- One of four clamps that hold a 13.6 kg plug on an overhead busway. A safety slide covers this one, so no finger can hold it square.
- Datums: the axis of its M6 screw when slid in, and the end of a 14 mm spacer cup on that screw.
- Busway flange: its side is 21 mm from the axis and its rear face 36 mm behind the cup's end.
- The clamp slides 35 mm away from the busway to let go.
- The screw pulls through a tapped bar, 20 x 16 x 8 mm, whose nose is 12.5 mm from the axis toward the busway. The bar must not turn.
- A fixed steel leg stands 9 to 11.5 mm to one side of the axis, from 2 to 20.5 mm toward the busway, and reaches 18.5 mm behind the cup's end.
- The safety slide passes 19 mm from the axis on that side.
- Grip: about 1,200 N, however hard the screw is tightened.
- Indoors. 2,000 a year.

To limit the grip, the clamp is made 0.7 mm too short: 35.3 mm from foot to hook, where the flange needs 36. The screw springs the hook open until the foot lies solid on the cup, and further torque loads only the cup. The estimate is 1,200 N and about 730 MPa, still to be tested. Soft steel would stay bent, so the part is 3 mm C45, quenched after bending and tempered to 35 to 39 HRC, where it yields at about 900 MPa. The usual quenched and tempered grade yields at about 490 MPa and would stay bent too.

The hook reaches 38 mm from the screw, 17 mm of it behind the flange. The web stands 0.5 mm from the tapped bar's nose and stops it turning.

A 4 mm slot through foot and web, from 8.5 to 12.5 mm beside the axis, lets the fixed leg pass. The rail outside the slot ends at 16 mm and keeps the clamp within about 3.5 degrees of square over the last 14 mm of travel. Tightening the screw turns the clamp toward the safety slide; the rail clears the slide by 3 mm when square, and at 3.5 degrees the heel's corner still clears it by over 1 mm. A 6 mm slot would let the clamp turn 10 degrees, and with the rail then out at 18 mm the corner would touch the slide at 2 degrees. Laser cutting and two bends, 6 mm inside, suit 2,000 a year without a die.

The part in build123d (millimetres):

```python
"""Guided clamp. Behind the safety slide no finger can hold the clamp square, so a rail runs outside the fixed leg."""

from math import radians, tan
from build123d import *

PLATE = 2.5
HEAVY = 3
BEND_R = 1.5
CLAMP_R = 6
M6_HOLE = 6.4
BUSWAY_FLANGE = 35
GUIDE_X = 265
CLAMP_X = 253.5
CLAMP_WEB, CLAMP_TIP = 14.5, 38  # from the screw
CLAMP_SLOT_X, CLAMP_SLOT_W, CLAMP_RAIL = GUIDE_X - CLAMP_X - 1, 4, 4.5  # a wider slot lets the heel turn against the safety slide
CLAMP_W, CLAMP_HEEL, CLAMP_GRIP = 2 * (GUIDE_X - CLAMP_X), 29, 0.7  # the flange springs the hook open by the grip
CLAMP_SLOT_END, CLAMP_SLOT_DEPTH = 21, 22
CUP_H = 12
GUIDE_SEAT = 15.5
CLAMP_DEPTH = GUIDE_SEAT + BUSWAY_FLANGE - CLAMP_GRIP + HEAVY - PLATE - CUP_H
KNEE_R = 12


def bent(points, thickness, radius=BEND_R, knee=None):
    """The section of a strip that is bent along a centre line; a knee has a wider radius."""
    here = Vector(points[0])
    with BuildLine(mode=Mode.PRIVATE) as centre:
        for corner, after in zip(points[1:], points[2:]):
            inward, outward = (Vector(corner) - here).normalized(), (Vector(after) - corner).normalized()
            setback = ((KNEE_R if corner == knee else radius) + thickness / 2) * tan(radians(inward.get_angle(outward) / 2))
            straight = Line(here, -inward * setback + corner)
            here = TangentArc(straight @ 1, outward * setback + corner, tangent=inward) @ 1
        Line(here, points[-1])
    left, right = (centre.wire().offset_2d(thickness / 2, side=side, closed=False) for side in (Side.LEFT, Side.RIGHT))
    ends = [Edge.make_line(left @ k, right.vertices().sort_by_distance(left @ k)[0]) for k in (0, 1)]
    return Face(Wire([*left.edges(), *right.edges(), *ends]))


rail = CLAMP_RAIL

foot, hook = -HEAVY / 2, HEAVY / 2 - CLAMP_DEPTH
with BuildPart() as clamp:
    with BuildSketch(Plane.YZ.offset(-CLAMP_W / 2)):
        add(bent([(CLAMP_HEEL, foot), (-CLAMP_WEB, foot), (-CLAMP_WEB, hook), (-CLAMP_TIP, hook)], HEAVY, CLAMP_R))
    extrude(amount=CLAMP_W + rail)
    with Locations((CLAMP_SLOT_X, CLAMP_SLOT_END), (-CLAMP_SLOT_X, CLAMP_SLOT_END)):
        Box(CLAMP_SLOT_W, 2 * CLAMP_SLOT_END, CLAMP_SLOT_DEPTH, align=(Align.CENTER, Align.MAX, Align.MAX), mode=Mode.SUBTRACT)
    Hole(M6_HOLE / 2)

result = clamp.part
```
